A roof pane is wanted for the rear half of an outdoor robot's frame. It keeps showers off the computer below, and its lamps must stay readable through it.

It lies on two aluminium rails, each 20 mm wide, with centres at y = ±205. They begin at x = −510. A cross member at the same height supports the rear edge. The rails' top slots take M5 nuts at any x, and the screws come with 15 mm washers. In front, a removable hatch starts at x = 2 and must lift without catching.

Somebody will lean a hand on it: allow 50 N in the middle. Nobody steps on it. Temperature may swing by 40 K between a cold morning and full sun. Quantity: two a year.

Readable lamps mean a clear sheet, and acrylic stands sunlight well. I cut it by laser from 4 mm cast sheet, 510 × 430 mm, flush with the rails' outer edges and with 3 mm corner radii. It ends at x = 0, so the hatch has a 2 mm gap.

A 50 N hand over the 390 mm between the rails gives 4.9 Nm. A hand doesn't load the whole length evenly, so I count on only 200 mm of it. That gives about 9 MPa, and cast acrylic breaks near 70, so four screws at the rails are enough.

Heat matters more. Acrylic grows about 0.05 mm per metre and kelvin more than aluminium. Over the 425 mm between screws and 40 K that is 0.8 mm. The holes are therefore 7 mm for M5 screws, with 1 mm of play all round, and the 15 mm washers still cover them. Holes close to the screw's size would load their edges and could start cracks.

The model, in FreeCAD:

```python
"""Rear pane."""

import FreeCAD as App
import Part
from FreeCAD import Vector

BAR = 20
FRAME_REAR = -510
FRAME_Y = 215
RAIL_Y = FRAME_Y - BAR / 2
PANE_T = 4
PANE_HOLE = 7
HATCH_X = (2, 236)


def holes(shape, points, z, d, depth):
    drills = [Part.makeCylinder(d / 2, depth, Vector(px, py, z - depth)) for px, py in points]
    return shape.cut(drills)


def block(x, y, z, r=0):
    """A box between pairs of coordinates, its upright edges rounded by r."""
    box = Part.makeBox(x[1] - x[0], y[1] - y[0], z[1] - z[0], Vector(x[0], y[0], z[0]))
    if not r:
        return box
    middle = (z[0] + z[1]) / 2
    upright = [e for e in box.Edges if abs(e.CenterOfMass.z - middle) < 1e-4]
    return box.makeFillet(r, upright)


def both(half):
    return -half, half


PANE_BOLTS = [(x, y) for x in (FRAME_REAR + 45, -40) for y in both(RAIL_Y)]
x = (FRAME_REAR, HATCH_X[0] - 2)
y = both(FRAME_Y)
t = PANE_T
bolts = PANE_BOLTS
d = PANE_HOLE
r = 3

plate = block(x, y, (0, t), r)
plate = holes(plate, bolts, t, d, t)

result = plate
Part.show(result)
```
